Behind the parachute bay of a small unmanned aircraft lies an equipment bay, reached from below through a belly lid. It needs a floor. Positions in mm aft of the propeller hub.

- Front: a 6 mm frame with its rear face at 884. It has two slots 24.2 wide, 40 to each side of centre, for a floor whose underside lies 69 below the hub; their height is cut to suit the floor.
- Sides: the fuselage skin, about 198 apart inside at the front and 110 at the rear.
- Rear: a ring that starts at 1310.
- On top: a satellite receiver with compass, 50 × 50, 45 g, centred at 1200. Launch pushes it aft at 152 m/s², about 7 N.
- Underneath: blocks for the lid's screws, bonded near the skin at 1009 and 1259.
- The lid opens from 985 to 1290. Hands must reach the space above the floor.
- Damp, with some fuel vapour. 20 a year.

Loads are only a few newtons, so stiffness, low mass and a good glue surface decide. A compass stands on the floor, which rules out steel. Plywood 4 mm thick, laser-cut and varnished, does all this without a tool.

The sides follow the skin, so the plate is glued along its whole length and steadies the thin shell. The laser cuts the edges square while the skin leans outward, so only the lower edge meets it. Above that a wedge opens, to about 1 mm at the front and 3 mm at the rear, and is filled with thickened epoxy. Two tenons, 24 mm wide and 6 mm long, enter the front frame and fix height and position while the glue sets. The rear end stops at 1308, 2 mm short of the ring, and needs no fit there.

Two windows of 90 × 100 mm with 16 mm corners are cut on the centre line. The one at 1090 lies over the belly opening and lets a hand through. The one at 945 saves weight. Between them stays a 55 mm band, which ties the sides together where the front screw blocks sit. Behind 1135 the plate is whole and carries the receiver.

The model, in CadQuery:

```python
"""Rear floor. X runs aft from the propeller hub, Y to the right; Z = 0 is the floor's underside, 69 below the hub."""

import math
import cadquery as cq

HANDS = (-1, 1)  # left, right
BOND = 0.1  # epoxy line between shells, frames and ribs
HULL = [
    (14, 50, -112, 31, -55, 1.9, 2.8), (24, 62, -124, 39, -55, 1.9, 2.8), (45, 72, -134, 44, -55, 1.9, 2.8),
    (130, 85, -151, 54, -52, 2.0, 2.8), (235, 95, -160, 70, -45, 2.1, 3.0), (410, 104, -160, 94, -35, 2.3, 3.2),
    (560, 108, -160, 105, -25, 2.6, 3.2), (700, 108, -160, 103, -20, 2.6, 3.2), (780, 107, -155, 97, -18, 2.6, 3.0),
    (875, 105, -140, 88, -16, 2.5, 2.7), (1000, 99, -125, 79, -15, 2.4, 2.4), (1180, 86, -108, 70, -15, 2.2, 2.2),
    (1330, 72, -93, 59, -15, 2.1, 2.1), (1500, 54, -77, 48, -12, 2.0, 2.0), (1650, 38, -71, 34, -9, 2.0, 1.8),
    (1790, 23, -69, 18, -8, 2.0, 1.6), (1870, 14, -65, 7, -8, 2.0, 1.6)]
HULL_DRAFT = 1.5
SHELL_T = 1.5
RING_X = 1330
LINER = SHELL_T + BOND
REAR_FRAME = (878, 6)
REAR_FLOOR = (-69, 4)
TENON = 24
TENON_Y = 40


def polar(r, degrees):
    return r * math.cos(math.radians(degrees)), r * math.sin(math.radians(degrees))


def windows(places, size, depth):
    width, height, radius = size
    return cq.Workplane("XY").pushPoints(places).rect(width, height).extrude(depth).edges("|Z").fillet(radius)


def blend(table, x):
    """The row of a table at x, on curves that pass through its rows and never overshoot them."""
    xs = [r[0] for r in table]
    k = min(max(sum(v <= x for v in xs) - 1, 0), len(xs) - 2)
    rate = lambda i: [(b - a) / (xs[i + 1] - xs[i]) for a, b in zip(table[i], table[i + 1])]
    slope = lambda i: [2 * p * q / (p + q) if p * q > 0 else 0 for p, q in zip(rate(max(i - 1, 0)), rate(min(i, len(xs) - 2)))]
    h = xs[k + 1] - xs[k]
    t = (x - xs[k]) / h
    return [(1 + 2 * t) * (1 - t) ** 2 * a + t * (1 - t) ** 2 * h * p + t * t * (3 - 2 * t) * b + t * t * (t - 1) * h * q
            for a, b, p, q in zip(table[k], table[k + 1], slope(k), slope(k + 1))]


def shifted(points, by):
    """A curve moved to its left by a wall's thickness."""
    out = []
    for k, (u, v) in enumerate(points):
        (a, b), (c, d) = points[max(k - 1, 0)], points[min(k + 1, len(points) - 1)]
        step = by / math.hypot(c - a, d - b)
        out.append((u - (d - b) * step, v + (c - a) * step))
    return out


def flank(x, inset=0):
    """The right side of the fuselage at x as (y, z) points from keel to spine, with draft from the centre seam."""
    _, half, keel, spine, mid, above, below = blend(HULL, x)
    lean, points = math.tan(math.radians(HULL_DRAFT)), []
    for rise, power, turns in ((keel - mid, below, range(100, 0, -1)), (spine - mid, above, range(101))):
        for k in turns:
            c, s = polar(1, 0.9 * k)
            y = half * c ** (2 / power) if k < 100 else 0
            points.append((y, mid + (rise - math.copysign(lean * y, rise)) * s ** (2 / power)))
    points = shifted(points, inset)
    return [(0, points[0][1]), *points[1:-1], (0, points[-1][1])]


def half_width(x, z, inset=0):
    points = flank(x, inset)
    k = sum(p[1] <= z for p in points)
    (a, b), (c, d) = points[k - 1:k + 1]
    return a + (c - a) * (z - b) / (d - b)


def deck(x0, x1, z, thickness, tenons):
    """A deck between two frames that follows the shell at height z, with tenons of the given lengths fore and aft."""
    xs = [x0 + (x1 - x0) * k / 8 for k in range(9)]
    right = [(x, half_width(x, z, LINER)) for x in xs]
    left = [(x, -y) for x, y in reversed(right)]
    body = (
        cq.Workplane("XY")
        .moveTo(*right[0])
        .spline(right[1:], includeCurrent=True)
        .lineTo(*left[0])
        .spline(left[1:], includeCurrent=True)
        .close()
        .extrude(thickness)
    )
    for x, length in zip((x0, x1), tenons):
        if length:
            places = [(x, hand * TENON_Y) for hand in HANDS]
            body = body.union(cq.Workplane("XY").pushPoints(places).rect(2 * length, TENON).extrude(thickness))
    return body


result = deck(sum(REAR_FRAME), RING_X - 22, *REAR_FLOOR, (REAR_FRAME[1], 0)).cut(
    windows([(x, 0) for x in (945, 1090)], (90, 100, 16), REAR_FLOOR[1])
)
```
